Inside each leg of a toy robot, a link keeps the foot parallel to the body while the leg swings 8° each way. Take the lower pin's axis in the leg's middle plane as the datum.

- It joins two parallel steel pins of 3 mm, one 58 mm straight above the other.
- The upper pin is free to use around the middle plane.
- The lower pin stands out of a seat whose face lies 7.45 mm to the right. It ends 3.8 mm right of the middle.
- A tyre 23 mm across and 6 wide turns in the middle plane, its axle 2 mm ahead of the lower pin and 4.5 below.
- The axle is 2 mm thick and runs on to the right, past the link, into a bush 4.6 mm across that lies flush with the seat's face. The link's lower eye must clear the axle and keep the bush in.
- The link leaves the foot through a slot 3.6 mm wide, centred on the middle plane, 13.4 to 15 mm above the lower pin. The slot's sides keep the link from sliding against the tyre.
- A spring keeps the link in steady tension of about 4 N. A child bending the foot adds up to 36 N, pull or push.
- The pivots run for the toy's life with a little grease and without rattle.

We need 400,000 a year.

A straight link would run into the tyre, whose top is 7 mm above the lower pin. So the lower end lies beside the wheel, 1.2 mm clear of it, and the bar cranks back to the middle just above the tyre.

I mould it in acetal, which runs on steel with little wear. The bar is 5.5 x 3 mm. At the crank the pull passes about 4.4 mm beside the section: 40 N there gives 176 N mm, about 24 MPa with the direct pull. Sharp inner corners at the crank would more than double that: over 50 MPa, too near acetal's 65 or so for a plastic that notches weaken. So both inner corners have a radius of 1 mm, which keeps the peak to about 35 MPa. Pushed, the bar would buckle only at about 90 N.

The bores are 3.14 mm for free running. The steady tension normally takes up their play the same way, so I set each bore 0.05 mm toward the other, and the pins end up very nearly 58 mm apart. The upper eye is 6 mm long, to keep the link from tilting sideways; its bore opens slightly toward both ends.

CAD program (CadQuery, mm):

```python
"""Level link. The origin is on the floor under the ankle, in the leg's middle plane; the brief's datum lies at y = 9.5, z = 16. Front is -y, right is -x, up is +z."""

import cadquery as cq

ANKLE_Z = 16
HIP_Z = 74
LINK_Y = 9.5
LINK_ROD_D = 3
LINK_SET = 0.05

LINK_T, LINK_X, LINK_BAR = 3, -7.2, (LINK_Y - 3.5, LINK_Y + 2)  # the bar: from y, to y


def link_crank():
    """The link seen from the front: its lower end steps aside to pass the wheel. The crank's inner corners are rounded, as the pull bends it most there."""
    t = LINK_T / 2
    points = [(LINK_X, 8), (LINK_X, 24.4), (-t, 28.8), (-t, 82), (t, 82), (t, 27.6), (LINK_X + LINK_T, 23.2), (LINK_X + LINK_T, 8)]
    return (
        cq.Workplane("XZ", origin=(0, 20, 0))
        .polyline(points)
        .close()
        .extrude(20)
        .edges("|Y")
        .edges(cq.selectors.BoxSelector((-5, 0, 23), (-1, 20, 29)))
        .fillet(1)
    )


bore = LINK_ROD_D / 2 + 0.07

hip_boss = (
    cq.Workplane("XY", origin=(0, LINK_Y, HIP_Z))
    .polyline([(-3, 0), (-3, bore + 1), (0, bore + 1.1), (3, bore + 1), (3, 0)])
    .close()
    .revolve(360, (0, 0, 0), (1, 0, 0))
)
hip_bore = (
    cq.Workplane("XY", origin=(0, LINK_Y, HIP_Z - LINK_SET))
    .polyline([(-6, 0), (-6, bore + 0.07), (0, bore), (6, bore + 0.07), (6, 0)])
    .close()
    .revolve(360, (0, 0, 0), (1, 0, 0))
)
ankle_eye = cq.Workplane("YZ", origin=(-10, LINK_Y, ANKLE_Z)).circle(3.4).extrude(20)
ankle_bore = cq.Workplane("YZ", origin=(-10, LINK_Y, ANKLE_Z + LINK_SET)).circle(bore).extrude(10)

link = (
    cq.Workplane("YZ", origin=(0, sum(LINK_BAR) / 2, (HIP_Z + ANKLE_Z) / 2))
    .box(LINK_BAR[1] - LINK_BAR[0], HIP_Z - ANKLE_Z, 20)
    .edges("|X")
    .fillet(2)
    .union(ankle_eye)
    .intersect(link_crank())
    .union(hip_boss)
    .cut(hip_bore)
    .cut(ankle_bore)
)

result = link
```
